Holds down the outer ring of the waist bearing in a desktop robot, so that the upper body cannot lift out when someone pushes it.

Requirements, measured from the bearing axis and the outer ring's upper face (z 0):

- The outer ring is 66 mm across; its solid face begins at 60.4 mm.
- The housing round it is 80 mm across, its top at z −0.1, with four M3 screws at 45° on a 73 mm circle.
- The turning shoulder inside is 53.5 mm across and must stay free.
- Stop lugs stand outside, from radius 42 mm.
- A turning disc passes overhead at z 4; the M3 button heads are 1.65 mm high.
- The bearing passes on up to 19 N m of tilt.
- Dry indoor use; 100 a year.

A flat ring does this job, so I laser-cut it from 1.5 mm 5052-H32 sheet. It needs no bending or machining.

The bore is 62.5 mm. It covers 1.75 mm of the outer ring's face all round and stays 4.5 mm clear of the turning shoulder. The outside is 82 mm, which covers the housing and leaves 1 mm to the stop lugs. The housing lies 0.1 mm lower than the ring, so the screws press on the bearing first.

At worst the 19 N m tilts the housing diagonally about its far edge, and one screw takes about 160 N. The ring lifts 4.5 mm inside the screw circle. Spread over some 20 mm of ring, that bends the sheet with about 96 MPa, half its yield. Sheet and screw heads together rise 3.15 mm, which leaves 0.85 mm under the disc. The four holes are 3.4 mm.

The model, in build123d:

```python
"""Bearing retainer."""

import math
from build123d import *

HOUSING_LIP = 62.5
HOUSING_SCREW_R = 36.5
RETAINER_D = 82
SHEET = 1.5
CLEAR = {1.6: 1.8, 2: 2.2, 2.2: 2.5, 2.5: 2.7, 2.9: 3.2, 3: 3.4, 4: 4.5}


def polar(r, angle):
    return r * math.cos(math.radians(angle)), r * math.sin(math.radians(angle))


def square(r):
    """Four places on a circle, between the axes."""
    return [polar(r, 45 + 90 * k) for k in range(4)]


with BuildPart() as part:
    with BuildSketch():
        Circle(RETAINER_D / 2)
        Circle(HOUSING_LIP / 2, mode=Mode.SUBTRACT)
        with Locations(*square(HOUSING_SCREW_R)):
            Circle(CLEAR[3] / 2, mode=Mode.SUBTRACT)
    extrude(amount=SHEET)

result = part.part
```
